Milk pitchers are rinsed over a grate in a coffee kiosk's counter. This is the body of the basin below it; two flat end plates close it, and a rim plate joins it to the counter. Datum: the grate's middle, x to the right.

- It must catch everything from the grate's slots, which cover 325 by 181 mm.
- Frame tubes leave 420 mm in x, and 115 mm to the front of the datum.
- Rinse nozzle on the floor at x = 72: an M10 fitting enters from below.
- Drain at x = -100: a spigot with a 21.4 mm bore is joined underneath.
- Rinsing runs at 4 litres a minute. If the drain blocks, the basin must hold at least one minute's flow.
- Milk, water and cleaner, daily. 60 a year.

A deep-drawn bowl would have softer corners, but its tool can't be paid for by 60 a year. I bend a U from 1.52 mm stainless 304 and leave the ends to separate plates, so there are only two bends and the rest is welded tight.

The U is 330 mm long and 184 wide outside, 181 inside, which matches the slots. It is 90 mm deep. That holds 33.0 x 18.1 x 8.8 cm = 5.3 litres, or 79 seconds of rinsing with the drain blocked. The bends have a 2 mm inner radius, tight but still open to a brush.

The floor has two holes: 10.5 mm for the M10 fitting and 20 mm for the drain. The drain hole is smaller than the spigot's bore, so the water falls free of the weld. The floor is level, so a film of water stays behind and has to be wiped up.

CAD program (CadQuery, mm):

```python
"""Basin."""

import cadquery as cq

SHEET = 1.52
CLEAR = {2: 2.4, 2.5: 2.9, 3: 3.4, 4: 4.5, 5: 5.5, 6: 6.6, 10: 10.5, 12: 13}
NOZZLE_X = 72
BASIN, DRAIN_X = (330, 184, 90), -100
UP = (True, True, False)


def trough(length, width, height, thick=SHEET):
    """A U along x, standing on z = 0."""
    inside = (
        cq.Workplane("XY", origin=(0, 0, thick))
        .box(length, width - 2 * thick, height - thick, centered=UP)
        .edges("|X and <Z")
        .fillet(2)
    )
    return (
        cq.Workplane("XY")
        .box(length, width, height, centered=UP)
        .edges("|X and <Z")
        .fillet(2 + thick)
        .cut(inside)
    )


basin = (
    trough(*BASIN)
    .copyWorkplane(cq.Workplane("XY", origin=(0, 0, SHEET)))
    .pushPoints([(NOZZLE_X, 0)])
    .hole(CLEAR[10], SHEET)
    .pushPoints([(DRAIN_X, 0)])
    .hole(20, SHEET)
)

result = basin
```
